A power supply locks into its server bay by a catch at its right side, which a thumb releases. Datum: x back from the case's front face, y left of the middle, z up from the underside (mm).

- The bay's window begins 5 behind the mouth; the catch stands 2–3 beyond the case's side, y −34, and gives way by itself on insertion.
- It holds a 100 N pull.
- 5–20 N at the thumb brings it flush.
- Right wall of the case: steel, inner face y −32.33, free for mounting over x 17–58, z 18–37. The wall is open at x 5–16 above z 37.4.
- The lid's underside is z 39.64. A fixed stop hangs from it at x 6, face at y −20.8.
- The front panel is open above z 36.8, right of y −19.4.
- A moulded thumb piece, 15 long, 10 wide and 5.4 high, sits at x −15 to −30, y −25.5. Its top stays below z 40.4.
- Yearly need: 200,000.

One stamped strip can be spring, arm and tooth together. I use stainless 301, full hard, 0.76 thick, with 3.1 bend radii because hard strip cracks in tighter ones.

- **Leaf:** it lies on the wall, held by two 2 mm rivets at x 41 and 51. The free part is 11 long and 13.9 high. Tooth flush means 4.7° and about 12 N at the thumb. At the stop, 6°, it sees about 750 MPa beside the first rivet and 890 across its hole, so the temper matters.
- **Tooth:** 2.3 proud, square toward the mouth, with a 27° ramp behind for insertion. The pull acts outboard of the leaf and so turns the tooth outward, deeper into the window.
- **Arm:** 8.3 wide, folded over from the leaf. Outside the case it steps down 1.2; without that the thumb piece would top out at 41.5.
- **Tongue:** 6 wide, 12 long, with two 2.4 holes for the plastic to run through.

The part in FreeCAD (millimetres):

```python
"""Latch."""

import FreeCAD as App
import Part
from FreeCAD import Vector
from math import radians, tan

WIDTH = 68
HEIGHT = 40.4
SHEET, CORNER = 0.76, 0.4  # 22 gauge, radius of punched corners
FIT = 0.15
SIDE = WIDTH / 2
WALL = SIDE - SHEET - FIT  # outside of the base's walls
INSIDE = WALL - SHEET
RELIEF = 1.2
LATCH_T, LATCH_BEND = 0.76, 3.1
ARM_Z, ARM_OUT, ARM_IN = 38.4, -32.3, -24  # underside and edges of the arm
JOG_X, JOG, JOG_ANGLE = -4, 1.2, 25
TOOTH_X, TOOTH_OUT, TOOTH_LAND, TOOTH_RAMP = 5.5, 2.3, 1.7, 27
LEAF_FRONT, LEAF_FOLD, LEAF_REAR, LEAF_LOW = 17, 30, 56, 19
LEAF_BLEND = 2  # radius from the fold into the leaf's upper edge
LEAF_TOP = ARM_Z - LATCH_BEND - CORNER - LEAF_BLEND
RIVET_XS, RIVET_Z, RIVET_HOLE = (41, 51), 25, 2.1
TAB_X = -15.2
TAB_Y = -25.5
TONGUE_L, TONGUE_W, KEY_XS, KEY_D = 12, 6, (-3, -8), 2.4  # the tab's plastic runs through two holes


def prism(points, direction):
    """Extrude the closed outline through the points."""
    return Part.Face(Part.makePolygon(points + points[:1])).extrude(direction)


def bend(body, corner, radius):
    """Round the edge that has its middle at the corner."""
    edge = min(body.Edges, key=lambda e: (e.CenterOfMass - corner).Length)
    return body.makeFillet(radius, [edge])


top, tip, tooth = ARM_Z + LATCH_T, TAB_X - TONGUE_L, -SIDE - TOOTH_OUT
fold = -INSIDE + LATCH_T + LATCH_BEND
low, high, ramp = TAB_Y - TONGUE_W / 2, TAB_Y + TONGUE_W / 2, (ARM_OUT - tooth) / tan(radians(TOOTH_RAMP))
jog = JOG_X - JOG / tan(radians(JOG_ANGLE))
miter = LATCH_T / 2 * tan(radians(JOG_ANGLE / 2))

# the jogged sheet, seen from the side
strip = prism([Vector(x, 0, z) for x, z in [
    (tip, ARM_Z - JOG), (jog + miter, ARM_Z - JOG), (JOG_X + miter, ARM_Z), (LEAF_FOLD, ARM_Z),
    (LEAF_FOLD, top), (JOG_X - miter, top), (jog - miter, top - JOG), (tip, top - JOG),
]], Vector(0, -WIDTH, 0))
for x, z, radius in [
    (jog + miter, ARM_Z - JOG, LATCH_BEND + LATCH_T),
    (jog - miter, top - JOG, LATCH_BEND),
    (JOG_X + miter, ARM_Z, LATCH_BEND),
    (JOG_X - miter, top, LATCH_BEND + LATCH_T),
]:
    strip = bend(strip, Vector(x, -WIDTH / 2, z), radius)

# the arm's outline, seen from above
arm = prism([Vector(x, y, 0) for x, y in [
    (tip, low), (TAB_X, low), (TAB_X, ARM_OUT + 0.6), (jog - 2.6, ARM_OUT + 0.6), (jog - 1.2, ARM_OUT),
    (TOOTH_X, ARM_OUT), (TOOTH_X, tooth), (TOOTH_X + TOOTH_LAND, tooth),
    (TOOTH_X + TOOTH_LAND + ramp, ARM_OUT), (LEAF_FRONT - RELIEF, ARM_OUT),
    (LEAF_FRONT - RELIEF, fold + CORNER), (LEAF_FOLD + 1, fold + CORNER), (LEAF_FOLD + 1, ARM_IN),
    (jog - 1.2, ARM_IN), (jog - 4, high + 1.2), (TAB_X, high + 1.2), (TAB_X, high), (tip, high),
]], Vector(0, 0, HEIGHT))
corners = [e for e in arm.Edges if e.BoundBox.ZLength > HEIGHT / 2 and e.CenterOfMass.x < LEAF_FRONT - 2]
arm = arm.makeFillet(CORNER, corners)
for x in KEY_XS:
    arm = arm.cut(Part.makeCylinder(KEY_D / 2, HEIGHT, Vector(TAB_X + x, TAB_Y, 0)))
arm = strip.common(arm)

# the fold from the arm down into the leaf
outer, inner = -INSIDE, -INSIDE + LATCH_T
middle = (LEAF_FRONT + LEAF_FOLD) / 2
folded = prism([Vector(LEAF_FRONT, y, z) for y, z in [
    (fold + CORNER, top), (outer, top), (outer, LEAF_LOW),
    (inner, LEAF_LOW), (inner, ARM_Z), (fold + CORNER, ARM_Z),
]], Vector(LEAF_FOLD - LEAF_FRONT, 0, 0))
folded = bend(folded, Vector(middle, outer, top), LATCH_BEND + LATCH_T)
folded = bend(folded, Vector(middle, inner, ARM_Z), LATCH_BEND)

# the leaf
leaf = Part.makeBox(LEAF_REAR - LEAF_FRONT, LATCH_T, LEAF_TOP - LEAF_LOW, Vector(LEAF_FRONT, outer, LEAF_LOW))
for z in (LEAF_LOW, LEAF_TOP):
    leaf = bend(leaf, Vector(LEAF_REAR, (outer + inner) / 2, z), 2)
for x in RIVET_XS:
    leaf = leaf.cut(Part.makeCylinder(RIVET_HOLE / 2, LATCH_T + 2, Vector(x, outer - 1, RIVET_Z), Vector(0, 1, 0)))

latch = arm.fuse(folded).fuse(leaf).removeSplitter()
latch = bend(latch, Vector(LEAF_FOLD, (outer + inner) / 2, LEAF_TOP), LEAF_BLEND)

result = latch
Part.show(result)
```
